Output shaft of a model aircraft servo, partly exposed to damp air; 100,000 a year. Datum: its axis, z from the servo's base, +x pointing away from the driving pinion, mm.

- Horn: 20-tooth, 3.9 spline above z 23.6, M2 screw from the top.
- Driving pinion: 12 teeth, module 0.2, 20°, shift +0.4, centre 4.5 away, z 18.4 to 21.4. Ratio 2.75.
- Room round the wheel: radius 3.50.
- Bearings: 4.00 bore, z 21.5 to 22.7; 1.60 bore, z 14.15 to 15.5.
- Thrust washer: 2.1 bore, top at z 19.4.
- Potentiometer: 1.58 D-hole, flat 0.45 from the axis, towards +x at mid-travel, z 11.95 to 14.15.
- Stop track in the case: radii 1.65 to 2.95, ±95° from +x, floor at z 17.0. Travel ±80°.
- Loads at stall: 0.14 N m, with 14 N sideways at z 25.2.

Wheel, spline, lug and shaft in one piece leave no joint to slip at 0.14 N m. Teeth this fine, on a part with a lug and a flat, suit metal injection moulding. Stainless steel 420 hardens for the teeth and needs no plating, which would use up the fits.

The ratio asks for 33 teeth. With a shift of −0.4 the wheel is 6.84 across, 0.08 inside its room. It carries 0.14 / 0.0033 = 42 N on a 2.0 face; I estimate 450 MPa at the roots, to be tested.

The journals are ground to 3.99 and 1.59, for 0.01 of play. The lower one continues as the potentiometer's stem. Its flat, 0.47 from the axis, fits tightly, so the wiper follows without lost motion; a ramp helps it enter.

The lug spans 30° in the 190° track, which gives 80° each way. The M2 thread is 3.6 deep and leaves 0.77 of steel under the spline's grooves.

CAD program (CadQuery, mm):

```python
"""Output gear."""

import cadquery as cq
from math import acos, cos, degrees, pi, radians, sin, tan

DRAFT = 0.5
LEAD_IN, ROOM = 0.15, 0.1  # chamfers, and the gap between parts that must not touch
MESHES = {1: (0.15, 9, 36), 2: (0.15, 12, 44), 3: (0.15, 20, 36), 4: (0.15, 12, 44), 5: (0.2, 12, 33)}
PRESSURE_ANGLE, SHIFT = 20, 0.4  # pinions +SHIFT, wheels -SHIFT
PINION_ADDENDUM, WHEEL_ADDENDUM = 1.0, {1: 1.1, 2: 1.1, 3: 1.1, 4: 1.1, 5: 1.0}  # in modules
ROOT_START = 0.2  # in modules: each root is one full round, which begins so far short of the mating tip
BACKLASH = {1: 0.02, 2: 0.02, 3: 0.02, 4: 0.015, 5: 0.012}  # off the wheel's teeth; 0.4 deg in all at the output
FLANK_STEPS = 6  # spans of each flank's spline


def polar(start, distance, angle):
    return (start[0] + distance * cos(radians(angle)), start[1] + distance * sin(radians(angle)))


OUTPUT = (0, 0)
TIP, SPLINE_D, SPLINE_TEETH, SPLINE_CHAMFER = 26.2, 3.9, 20, 0.35
SPLINE_DEPTH, SPLINE_LAND, SPLINE_RUNOUT = 0.18, 0.08, 0.2
SPLINE_FOOT, NECK_D, COLLAR_TOP = 23.6, 3.5, 23.2
HORN_THREAD, HORN_PITCH = 2.0, 0.4
HORN_THREAD_L, HORN_DRILL_L = 3.6, 4.6
WHEEL_Z, WHEEL_FACE = 19.4, 2.0
SHANK_D, SHANK_FOOT = 2.0, 16.3  # between the wheel and the lower bearing
UPPER_BORE, LOWER_BORE, JOURNAL_PLAY = 4.0, 1.6, 0.01  # reamed bores for the ground journals
COLLAR_D, STEM_D = UPPER_BORE - JOURNAL_PLAY, LOWER_BORE - JOURNAL_PLAY
STEM_FOOT, FLAT_L, FLAT_AT, FLAT_RAMP = 12.05, 2.2, 0.47, 0.3  # the stem's flat for the potentiometer, and its lead-in
STOP_INNER, STOP_OUTER, STOP_ANGLE, STOP_L = 1.75, 2.85, 15, 2.2  # the stop lug under the wheel: radii, half its angle, length


def lean(height):
    """How far a drafted wall moves in over that height."""
    return height * tan(radians(DRAFT))


def level(z):
    return cq.Workplane("XY", origin=(0, 0, z))


def sector(plane, inner, outer, angle):
    """Part of a ring about the output axis, angle to each side of +x."""
    return (
        plane.moveTo(*polar(OUTPUT, inner, -angle))
        .threePointArc(polar(OUTPUT, inner, 0), polar(OUTPUT, inner, angle))
        .lineTo(*polar(OUTPUT, outer, angle))
        .threePointArc(polar(OUTPUT, outer, 0), polar(OUTPUT, outer, -angle))
        .close()
    )


def involute_gear(plane, module, teeth, shift, addendum, mating_addendum, backlash, turn):
    """The outline of a spur gear with full round roots, and a tooth that points turn degrees from +x."""
    pressure, pitch = radians(PRESSURE_ANGLE), module * teeth / 2
    base, tip, foot = pitch * cos(pressure), pitch + module * (shift + addendum), pitch + module * (shift - mating_addendum + ROOT_START)
    thickness = module * (pi / 2 + 2 * shift * tan(pressure)) - backlash

    def flank(middle, side):
        """Points from the foot to the tip; inside the base circle the flank is radial."""
        for step in range(FLANK_STEPS + 1):
            radius = foot + (tip - foot) * step / FLANK_STEPS
            roll = acos(min(base / radius, 1))
            half_tooth = thickness / (2 * pitch) + tan(pressure) - pressure - (tan(roll) - roll)
            yield polar(OUTPUT, radius, middle + side * degrees(half_tooth))

    flanks = [[list(flank(turn + k * 360 / teeth, side)) for side in (-1, 1)] for k in range(teeth)]
    outline = plane
    for (leading, trailing), (following, _) in zip(flanks, flanks[1:] + flanks[:1]):
        outline = (
            outline.spline(leading)
            .lineTo(*trailing[-1])
            .spline(trailing[::-1])
            .tangentArcPoint(following[0], relative=False)
        )
    return outline.close()


def wheel_outline(plane, mesh, towards):
    module, _, teeth = MESHES[mesh]
    return involute_gear(plane, module, teeth, -SHIFT, WHEEL_ADDENDUM[mesh], PINION_ADDENDUM, BACKLASH[mesh], towards + 180 / teeth)


def spline_grooves(foot):
    """The vee grooves between the spline's teeth, from that height to the tip."""
    vees = (
        cq.Sketch()
        .parray(SPLINE_D / 2 - SPLINE_DEPTH, 0, 360, SPLINE_TEETH)
        .polygon([
            (0, -SPLINE_LAND / 2),
            (SPLINE_DEPTH, -SPLINE_LAND / 2 - SPLINE_DEPTH),
            (SPLINE_DEPTH, SPLINE_LAND / 2 + SPLINE_DEPTH),
            (0, SPLINE_LAND / 2),
            (0, -SPLINE_LAND / 2),
        ])
    )
    return level(foot).placeSketch(vees).extrude(TIP - foot)


def horn_hole():
    """The horn screw's hole: lead-in, thread and drill."""
    thread, drill = HORN_THREAD / 2, (HORN_THREAD - HORN_PITCH) / 2
    return (
        cq.Workplane("XZ")
        .polyline([
            (0, TIP), (thread + ROOM, TIP), (thread, TIP - ROOM), (thread, TIP - HORN_THREAD_L),
            (drill, TIP - HORN_THREAD_L), (drill, TIP - HORN_DRILL_L), (0, TIP - HORN_DRILL_L),
        ])
        .close()
        .revolve(360, (0, 0, 0), (0, 1, 0))
    )


def stem_flat(at):
    """What the flat, so far from the axis, and its lead-in take off the stem."""
    return (
        cq.Workplane("XZ")
        .polyline([
            (at - LEAD_IN, STEM_FOOT), (SHANK_D, STEM_FOOT), (SHANK_D, STEM_FOOT + FLAT_L),
            (at, STEM_FOOT + FLAT_L), (at, STEM_FOOT + FLAT_RAMP),
        ])
        .close()
        .extrude(SHANK_D, both=True)
    )


def make_output_gear():
    gear = (
        cq.Workplane("XZ")
        .polyline([
            (0, STEM_FOOT), (STEM_D / 2 - LEAD_IN, STEM_FOOT), (STEM_D / 2, STEM_FOOT + LEAD_IN), (STEM_D / 2, SHANK_FOOT),
            (SHANK_D / 2 - lean(WHEEL_Z - SHANK_FOOT), SHANK_FOOT), (SHANK_D / 2, WHEEL_Z), (COLLAR_D / 2, WHEEL_Z),
            (COLLAR_D / 2, COLLAR_TOP - LEAD_IN), (COLLAR_D / 2 - LEAD_IN, COLLAR_TOP), (NECK_D / 2, COLLAR_TOP), (NECK_D / 2, SPLINE_FOOT),
            (SPLINE_D / 2, SPLINE_FOOT + SPLINE_RUNOUT), (SPLINE_D / 2, TIP - SPLINE_CHAMFER), (SPLINE_D / 2 - SPLINE_CHAMFER, TIP), (0, TIP),
        ])
        .close()
        .revolve(360, (0, 0, 0), (0, 1, 0))
    )
    gear = gear.cut(spline_grooves(SPLINE_FOOT))
    gear = gear.union(wheel_outline(level(WHEEL_Z), 5, 180).extrude(WHEEL_FACE))
    gear = gear.cut(horn_hole())
    # The flat that turns the potentiometer, and the stop lug
    gear = gear.cut(stem_flat(FLAT_AT))
    return gear.union(sector(level(WHEEL_Z), STOP_INNER, STOP_OUTER, STOP_ANGLE).extrude(-STOP_L))


result = make_output_gear()
```
